Please design the piece that carries the front right arm of a spraying drone on its welded body ring.

Take the side beam's outer face, at its underside, amidships as datum. The beam is 30 mm high and has a 16 mm wide slot in its top wall from 128 to 158 mm forward. A cross beam meets it inside at 100 to 116 mm. The arm's axis starts 50 mm outboard, 146 forward and 11 below, pointing 42 degrees forward of sideways.

With u out along the arm and v toward its folding side, aft, the hinge root hangs with its flat top 15 mm above the axis. It covers u from -50 to -8 and v to ±21, less the corner beyond a line from (-50, -2) to (-32, -21). M5 bolts come from below at (-43, 13), (-27, 14.5) and (-27, -14.5); 4 mm dowels stand at (-35, 15.5) and (-26.5, -7). A plastic wall begins at u = -18.5. The canopy needs an M3 thread from above at (-33, 0).

Lift is 150 N at u = 480. Rain gets in. 600 a year.

The root's top lies 4 mm above the beam's underside, so a plain block over it would miss the beam's lower wall. A lip 11 mm deep reaches down to that wall and stops just short of the root. The weld then takes in the full 30 mm of height.

Lift presses the root's outer end up and pulls its inner end down. About the edge at u = -21 that is 75 N m, and the innermost bolt sees about 3 kN, less than a tightened M5 holds. The floor is 11 mm thick for the threads, the two dowels and the canopy's screw.

It is milled from 6061-T6, for welding and ageing with the ring. The pocket opens upward, away from the root's seat. Its walls are 2.5 mm, but 6 mm against the beam, to bridge most of the slot there. That wall ends 150 mm forward, so the slot's last 8 mm lie beyond it. An upward pocket holds water, so a 3 mm hole drains it down through the lip.

The model, in build123d:

```python
"""Front right outrigger. Its lip reaches down to the beam's lower wall, and its pocket opens upward and drains outside the frame.
x is outboard from the drone's centre plane, y forward from amidships and z up from the ground; the brief's datum is at (108, 0, 361)."""

import math
from build123d import *

REAR_Z, FRONT_Z = 412, 350  # arm axes: the front arms fold under the rear ones
ROOT_X = 158
ROOT_Y = 146
ARM_ANGLE = 42
ROOT_ROLL, ROOT_LIFT = 4, 2  # the rear pins lean: those arms rise as they fold, and past the top their weight keeps them shut
FRAME_DROP = 19
REAR_BASE = REAR_Z - FRAME_DROP - ROOT_LIFT
BEAM_X = 98
BEAM_W = 20
BEAM_H = 30
CROSS_Y = 108
CROSS_W = 15
OUTRIGGER_END, OUTRIGGER_SIDES, OUTRIGGER_RIM, OUTRIGGER_FLOOR, OUTRIGGER_R, OUTRIGGER_LIP = -21, (22, -24), 2.5, 11, 4.5, 11  # along and across the arm
OUTRIGGER_BRIDGE, OUTRIGGER_SCREW, OUTRIGGER_DRAIN, DRAIN_D = 6, (-33, 0), (116, 107.5), 3  # the front ones' wall bridges most of the beam's slot
BEAM_Z = REAR_BASE - BEAM_H / 2
BEAM_TOP, BEAM_LOW, BEAM_OUT = BEAM_Z + BEAM_H / 2, BEAM_Z - BEAM_H / 2, BEAM_X + BEAM_W / 2
ROOT_H = 30
ROOT_BOLTS = [(-43, 13), (-27, 14.5), (-27, -14.5)]
ROOT_DOWELS = [(-35, 15.5), (-26.5, -7)]
DOWEL_D = 4
PRESS = 0.03
PIN_HOLE = DOWEL_D - PRESS


def tan(angle):
    return math.tan(math.radians(angle))


def rectangle(x0, x1, y0, y1):
    return [(x0, y0), (x1, y0), (x1, y1), (x0, y1)]


def outline(points, z=0, grow=0, r=0):
    """A closed wire through corners (x, y) or (x, y, radius), moved outward by grow."""
    if sum(a[0] * b[1] - a[1] * b[0] for a, b in zip(points, points[1:] + points[:1])) < 0:
        points = points[::-1]
    corners = []
    for a, b, c in zip(points[-1:] + points[:-1], points, points[1:] + points[:1]):
        u, v = Vector(b[0] - a[0], b[1] - a[1]).normalized(), Vector(c[0] - b[0], c[1] - b[1]).normalized()
        turn = math.atan2(u.cross(v).Z, u.dot(v))
        tip = Vector(b[0], b[1], z) + Vector(u.Y + v.Y, -u.X - v.X) * (grow / (1 + u.dot(v)))
        radius = b[2] if len(b) > 2 else r
        radius = radius and max(radius + grow * math.copysign(1, turn), 0.8)
        run = radius * abs(math.tan(turn / 2))
        corners.append((tip - u * run, tip + (v - u).normalized() * (radius / math.cos(turn / 2) - radius), tip + v * run) if radius else (tip,))
    edges = []
    for here, there in zip(corners, corners[1:] + corners[:1]):
        edges += [Edge.make_three_point_arc(*here)] if len(here) == 3 else []
        edges.append(Edge.make_line(here[-1], there[0]))
    return Wire(edges)


def rod(start, way, d, length):
    return Solid.make_cylinder(d / 2, length, Plane(start, z_dir=way))


def pin(at, d, z0, z1):
    return rod((*at, z0), (0, 0, z1 - z0), d, abs(z1 - z0))


def cut(*solids):
    add(list(solids), mode=Mode.SUBTRACT)


CORNERS = [(1, -1), (-1, -1), (1, 1), (-1, 1)]
HAND = [-sx * sy for sx, sy in CORNERS]  # +1: the arm folds anticlockwise and its rotor turns clockwise
ARMS = [Pos(sx * ROOT_X, sy * ROOT_Y, FRONT_Z if sy > 0 else REAR_Z) * Rot(0, 0, sy * (90 - sx * (90 - ARM_ANGLE))) for sx, sy in CORNERS]
ROLLS = [ROOT_ROLL * (sy < 0) for sx, sy in CORNERS]
SEATS = [arm * Rot(hand * roll, 0, 0) for arm, hand, roll in zip(ARMS, HAND, ROLLS)]  # z runs up the hinge pin
HINGES = [seat * Rot(90 - 90 * hand, 0, 0) for seat, hand in zip(SEATS, HAND)]


def point(place, x=0, y=0, z=0):
    return tuple(round(v, 3) for v in (place * Pos(x, y, z)).position)


def on_seat(i, x, y, z=0):
    """A place on hinge root i, with z up its pin."""
    return SEATS[i] * Pos(x, HAND[i] * y, z)


def ear(x, y):
    """A point beside the front right hinge, in plan."""
    return point(HINGES[2], x, y)[:2]


CROSS_IN, (OUTRIGGER_NEAR, OUTRIGGER_FAR) = CROSS_Y - CROSS_W / 2, [ear(OUTRIGGER_END, y) for y in OUTRIGGER_SIDES]
OUTRIGGER = [(BEAM_OUT, CROSS_IN), (OUTRIGGER_NEAR[0] - (OUTRIGGER_NEAR[1] - CROSS_IN) / tan(ARM_ANGLE), CROSS_IN), OUTRIGGER_NEAR, OUTRIGGER_FAR, (BEAM_OUT, OUTRIGGER_FAR[1])]
OUTRIGGERS = [[(sx * x, sy * y) for x, y in OUTRIGGER] for sx, sy in CORNERS]
ROOT_TOP = FRONT_Z + ROOT_H / 2  # the front roots hang under their outriggers, and the rear ones stand on theirs
POCKET_Z = [ROOT_TOP + OUTRIGGER_FLOOR if sy > 0 else REAR_Z - ROOT_H / 2 - OUTRIGGER_FLOOR for sx, sy in CORNERS]


def outrigger_pocket(i):
    (sx, sy), inner = CORNERS[i], BEAM_OUT + (OUTRIGGER_BRIDGE - OUTRIGGER_RIM) * (i > 1)
    return outline([(sx * max(x, inner), sy * y) for x, y in OUTRIGGER], POCKET_Z[i], -OUTRIGGER_RIM, OUTRIGGER_R + OUTRIGGER_RIM)


i = 2

sx = CORNERS[i][0]
with BuildPart() as outrigger:
    extrude(Face(outline(OUTRIGGERS[i], ROOT_TOP)), amount=BEAM_TOP - ROOT_TOP)
    extrude(Face(outline(rectangle(sx * BEAM_OUT, sx * (BEAM_OUT + OUTRIGGER_LIP), CROSS_IN, OUTRIGGER_FAR[1]), BEAM_LOW)), amount=ROOT_TOP - BEAM_LOW)
    extrude(Face(outrigger_pocket(i)), amount=BEAM_H, mode=Mode.SUBTRACT)
    cut(*[pin(point(on_seat(i, *at))[:2], d, ROOT_TOP, POCKET_Z[i]) for d, places in ((5, ROOT_BOLTS), (PIN_HOLE, ROOT_DOWELS), (3, [OUTRIGGER_SCREW])) for at in places])
    cut(pin((sx * OUTRIGGER_DRAIN[0], OUTRIGGER_DRAIN[1]), DRAIN_D, BEAM_LOW, POCKET_Z[i]))

result = outrigger.part
```
